- Keeps water out where four separate power cores enter a motor's housing; the joint has to pass IP67.
- Datum: centre of the entry slot, on a flat milled seat.
- Slot: 9 x 3 mm with round ends, 7.5 mm deep.
- Seat: only 6 mm wide along the motor's axis. Beyond it on both sides come joints with other housing parts, which the seal mustn't rely on.
- Cores: 1.4 mm across, side by side at 2 mm pitch, pushed through one by one.
- An outlet block presses down from above. Its recess is 11.8 mm wide and leaves 1.15 mm over the seat.
- The housing reaches about 80 °C.
- One to a motor, 20,000 a year.

Water can creep in under the block or along the cores, so the gasket has two seals in one piece of NBR, moulded over four pins.

The neck fills the slot. It is 9.3 x 3.3 mm, 0.3 mm over the slot each way, and its holes are 1.3 mm for 1.4 mm cores. Above and below a core the rubber is 1.0 mm thick when free and 0.8 mm when fitted, a squeeze of a fifth. This seal works whatever the block does. The neck is 6.3 mm long, and a 0.4 mm chamfer starts it in the slot.

The flange seals the block. It is 1.5 mm thick and is pressed to 1.15 mm, by nearly a quarter. At 11.4 x 5.8 mm it lies wholly on the 6 mm seat and bridges no joint.

CAD program (CadQuery, mm):

```python
"""Outlet gasket. Drawn free. Its neck seals in the way and round each core, whatever the block does; its flange seals the block."""

import cadquery as cq

LEAD_IN = 0.4
WAY_W = 9
WAY_H = 3
WAY_PITCH = 2
GASKET_T = 1.5
GASKET_W = 11.4
GASKET_L = 5.8
GASKET_R = 1
GASKET_NECK_L, GASKET_TIGHT, GASKET_HOLE = 6.3, 0.3, 1.3  # the neck's wall is squeezed by a fifth between way and cores
WAY_HOLES = [(k * WAY_PITCH, 0) for k in (-1.5, -0.5, 0.5, 1.5)]  # U, W, V and earth lie side by side

neck = (
    cq.Workplane("XY")
    .slot2D(WAY_W + GASKET_TIGHT, WAY_H + GASKET_TIGHT)
    .extrude(-GASKET_NECK_L)
    .faces("<Z")
    .edges()
    .chamfer(LEAD_IN)
)
flange = (
    cq.Workplane("XY")
    .rect(GASKET_W, GASKET_L)
    .extrude(GASKET_T)
    .edges("|Z")
    .fillet(GASKET_R)
)
gasket = (
    neck.union(flange)
    .faces(">Z")
    .workplane(origin=(0, 0, 0))
    .pushPoints(WAY_HOLES)
    .hole(GASKET_HOLE)
)

result = gasket
```
